A toy robot's wheel drive needs an outer wall that carries motor, gear pins and axle bush. Measure x and y (up) from the axle, and depth outward from the wall's inner face.

The motor, 20.1 × 15.1 mm with a 6.1 mm nose, sits outside at y 45.3. Gears turn inside on 2 mm steel pins at y 20.8 and 33.8, both ending at depth 3.5. The upper gear runs 0.2 mm from the wall, with a moulding stub at 3 mm radius; two sensors, 10 × 4.8 mm, watch its eight holes at 6 mm radius. The bush is 7 mm, with a 9 mm flange outside. The gear case screws on at (±20.8, 0) and (±14.8, 45), the leg at (±16.3, 33) and (±19.7, -11.4). A 65 mm tyre starts at depth 5.6. One wheel may carry 8.8 N, at depth 11.6. Build 200,000 a year, for dusty floors.

All the shaft centres lie in this one ABS moulding, so one mould sets their distances on this side of the gears.

The wall is 1.9 mm thick. The pins need more grip than that, so their holes run into bosses and are blind: a pin pressed to the floor is at its right depth. They are 0.02 mm under the pin's size. The lower pin, beside the more heavily loaded gear, also has an inner boss and is held over 6.4 mm.

A collar 8 mm high holds the motor. It grips the can over the first 2.5 mm and then opens slightly, which makes pressing in easier. Its underside stays clear of the tyre.

The bush's seat has six small ribs that crush, so it holds without a precise bore.

The sensors look through 3 mm holes set a quarter of a hole pitch out of step, which gives the direction. A ring groove 0.6 mm deep lets the gear's stub run free. A lip on the inner face lines up the gear case.

The part in build123d (millimetres):

```python
"""Motor plate. The gears' pins are pressed down to the floors of its blind holes, and the bush up to its flange.

X and Y are measured from the axle. Z points outward, and the wall's inner face, depth 0, lies at Z = 66.4.
"""

import math
from build123d import *

WALL = 1.8
SKIN = 1.4  # panels that lie on a shell, and small cases
SEAM = 0.1  # glue gap, and the play of trapped pieces
TIGHT, SNUG = 0.06, 0.02  # of a press fit, on its diameter; of a steel pin in ABS
LEAD = 0.4  # the lead-in of a socket or a peg
DRAFT = math.tan(math.radians(0.7))
CLEAR = 2.9
SMALL_CLEAR = 2.5
SMALL_BOSS = 4.8
CRUSH = 0.1
HIP_W = 54
MOTOR_D = 20.1
MOTOR_FLATS = 15.1
MOTOR_BOSS = 6.1
MODULE = 0.5
LAST_MODULE = 0.8
MOTOR_TEETH, FIRST_TEETH, PINION_TEETH, SECOND_TEETH, AXLE_TEETH = 10, 36, 12, 40, 40
SECOND_Y = LAST_MODULE * (AXLE_TEETH + PINION_TEETH) / 2
FIRST_Y = SECOND_Y + MODULE * (SECOND_TEETH + PINION_TEETH) / 2
MOTOR_Y = FIRST_Y + MODULE * (FIRST_TEETH + MOTOR_TEETH) / 2
CASE = [(-17.6, -17.6, 17.4), (17.6, -17.6, 17.4), (17.6, 10, 10), (11.3, 22, 5), (11.3, 53, 5), (-11.3, 53, 5), (-11.3, 22, 5), (-17.6, 10, 10)]
CASE_W = HIP_W + WALL
PLATE_W = 66.4
PLATE_T = 1.9
SECOND_W = 60.9
FACE = 2.4
GATE_R, GATE_GROOVE = 3, (1.6, 0.6)  # the first gear's mould gate; width and depth of the motor plate's groove in which its vestige runs free
CASE_SCREWS, CASE_EARS = ([(x, y) for a, y in rows for x in (-a, a)] for rows in (((20.8, 0), (14.8, 45)), ((16.3, 33), (19.7, -11.4))))
GEAR_PIN = 2
GEAR_PIN_L = 14
BUSH_D, BUSH_L, BUSH_FLANGE = 7, 4, (9, 1)
SENSOR, SENSOR_X, SENSOR_SUNK, ENCODER_R, ENCODER_HOLES = (10, 4.8, 2.5), 7.6, 0.5, 6, 8
CUT = Mode.SUBTRACT


def polar(radius, degrees, centre=(0, 0)):
    return centre[0] + radius * math.cos(math.radians(degrees)), centre[1] + radius * math.sin(math.radians(degrees))


def moved(points, x, y):
    return [(p[0] + x, p[1] + y, *p[2:]) for p in points]


def oblong(x0, y0, x1, y1, radius=0):
    return [(x0, y0, radius), (x1, y0, radius), (x1, y1, radius), (x0, y1, radius)]


def centred(size, radius):
    return oblong(-size[0] / 2, -size[1] / 2, size[0] / 2, size[1] / 2, radius)


def outline(points, z=0, inset=0):
    """A closed outline through corners (x, y, radius), anticlockwise, drawn in by inset."""
    spots = [Vector(p[0], p[1], z) for p in points]
    ways = [(b - a).normalized() for a, b in zip(spots, spots[1:] + spots[:1])]
    corners = []
    for point, spot, before, after in zip(points, spots, ways[-1:] + ways, ways):
        turn = math.atan2(before.cross(after).Z, before.dot(after))
        inward = Vector(0, 0, 1).cross(before + after).normalized()
        spot += inward * (inset / math.cos(turn / 2))
        if len(point) > 2 and point[2]:
            radius = max(point[2] - math.copysign(1, turn) * inset, 0.3)
            reach = radius * math.tan(abs(turn) / 2)
            corners.append((spot - before * reach, spot + inward * math.copysign(radius / math.cos(turn / 2) - radius, turn), spot + after * reach))
        else:
            corners.append((spot,))
    edges = []
    for corner, following in zip(corners, corners[1:] + corners[:1]):
        if len(corner) == 3:
            edges.append(Edge.make_three_point_arc(*corner))
        edges.append(Edge.make_line(corner[-1], following[0]))
    return Wire(edges)


def slab(points, *levels):
    """An outline lofted straight through levels (z, inset): draft, chamfers and steps."""
    return Solid.make_loft([outline(points, z, inset) for z, inset in levels], ruled=True)


def drafted(points, z0, z1, inset=0, slope=DRAFT):
    """An outline at z0 that grows toward z1; a negative slope shrinks it."""
    return slab(points, (z0, inset), (z1, inset - slope * abs(z1 - z0)))


def prism(points, z0, z1, inset=0):
    return Solid.extrude(Face(outline(points, z0, inset)), (0, 0, z1 - z0))


def post(at, d, z0, z1, slope=DRAFT):
    """A round boss or core pin, d across at z0, that grows toward z1."""
    base, high = Plane((*at, z0), z_dir=(0, 0, z1 - z0)), abs(z1 - z0)
    return Solid.make_cone(d / 2, d / 2 + slope * high, high, base) if slope else Solid.make_cylinder(d / 2, high, base)


def bore(at, d, z0, z1):
    return post(at, d, z0, z1, 0)


def socket(at, d, z0, z1, slope=0, lead=LEAD):
    """A hole from its mouth at z0, with a lead-in; it narrows by slope."""
    r, way = d / 2, math.copysign(1, z1 - z0)
    return Pos(*at) * turned([(0, z0), (r + lead, z0), (r, z0 + way * abs(lead)), (r - slope * abs(z1 - z0), z1), (0, z1)])


def turned(profile):
    """A profile (radius, z) revolved about Z."""
    return Solid.revolve(Face(Wire.make_polygon([(r, 0, z) for r, z in profile])), 360, Axis.Z)


def hexagon(centre, d, turn=0):
    return [polar(d / 2, turn + 60 * k, centre) for k in range(6)]


def bar(start, end, width):
    """The outline of a bar with round ends between two points."""
    way = math.degrees(math.atan2(end[1] - start[1], end[0] - start[0]))
    return [(*polar(width / math.sqrt(2), way + turn, at), width / 2 - 0.05) for at, turn in ((start, 135), (start, 225), (end, -45), (end, 45))]


MOTOR_W = PLATE_W + PLATE_T
GEAR_PIN_W = CASE_W + SEAM
ENCODER_EYES = [polar(ENCODER_R, 90 + way * (90 + 45 / ENCODER_HOLES), (0, FIRST_Y)) for way in (-1, 1)]
WHEEL_SENSORS = [(math.copysign(SENSOR_X, x), y) for x, y in ENCODER_EYES]


def motor_outline(z0, z1, grown=0, slope=0):
    """The 130 motor's can, round with two flats."""
    return post((0, 0), MOTOR_D + 2 * grown, z0, z1, slope) & drafted(oblong(-15, -MOTOR_FLATS / 2, 15, MOTOR_FLATS / 2), z0, z1, -grown, slope or 1e-4)


def bush_seat(z0, z1):
    """A bush's bore from its mouth at z0, with six ribs that the bush crushes behind a lead-in."""
    ribbed = bore((0, 0), BUSH_D + SNUG, z0, z1).cut(*(bore(at, 1.2, 2 * z0 - z1, 2 * z1 - z0) for at in hexagon((0, 0), BUSH_D + 1.2 - 2 * CRUSH)))
    return ribbed.fuse(socket((0, 0), BUSH_D - 0.4, z0, z1, lead=0.6))


pin_end, flange, post_top = GEAR_PIN_W + GEAR_PIN_L, PLATE_W + BUSH_L - BUSH_FLANGE[1], SECOND_W + FACE + 0.2
with BuildPart() as plate:
    add([prism(CASE, PLATE_W, MOTOR_W, -SKIN), *(bore(at, SMALL_BOSS + 0.6, PLATE_W, MOTOR_W) for at in CASE_SCREWS),
         *(prism(bar(*ears, 7), PLATE_W, MOTOR_W) for ears in (CASE_EARS[:2], CASE_EARS[2:]))])
    add(slab(CASE, (PLATE_W, SEAM), (PLATE_W - 1.1, SEAM + 0.02), (PLATE_W - 1.5, 0.5)).cut(drafted(CASE, PLATE_W, PLATE_W - 2, 1.15)))
    add([Pos(0, MOTOR_Y) * motor_outline(MOTOR_W + 8, MOTOR_W, 1.1, 2 * DRAFT), post((0, 0), BUSH_D + 2.6, flange, PLATE_W),
         post((0, SECOND_Y), 4.4, post_top, PLATE_W), *(post((0, y), 4.4, pin_end + 1.2, MOTOR_W) for y in (SECOND_Y, FIRST_Y))])
    add([Pos(0, MOTOR_Y) * motor_outline(MOTOR_W, MOTOR_W + 2.5, -TIGHT / 2), Pos(0, MOTOR_Y) * motor_outline(MOTOR_W + 2.5, MOTOR_W + 9, 0.02, 2 * DRAFT)],
        mode=CUT)
    add([socket((0, MOTOR_Y), MOTOR_BOSS + SEAM, MOTOR_W, 60), bush_seat(flange, PLATE_W), *(bore(at, 3, 60, 70) for at in ENCODER_EYES)], mode=CUT)
    add([prism(moved(centred(SENSOR, 0), *at), MOTOR_W - SENSOR_SUNK, MOTOR_W, -SEAM) for at in WHEEL_SENSORS], mode=CUT)
    add([socket((0, y), GEAR_PIN - SNUG, w, pin_end, lead=0.3) for y, w in ((SECOND_Y, post_top), (FIRST_Y, PLATE_W))], mode=CUT)
    with BuildSketch(Plane.XY.offset(PLATE_W)):
        with Locations((0, FIRST_Y)):
            Circle(GATE_R + GATE_GROOVE[0] / 2)
            Circle(GATE_R - GATE_GROOVE[0] / 2, mode=CUT)
    extrude(amount=GATE_GROOVE[1], mode=CUT)
    add([bore(at, SMALL_CLEAR, 60, 70) for at in CASE_SCREWS] + [bore(at, CLEAR, 60, 70) for at in CASE_EARS], mode=CUT)

result = plate.part
```
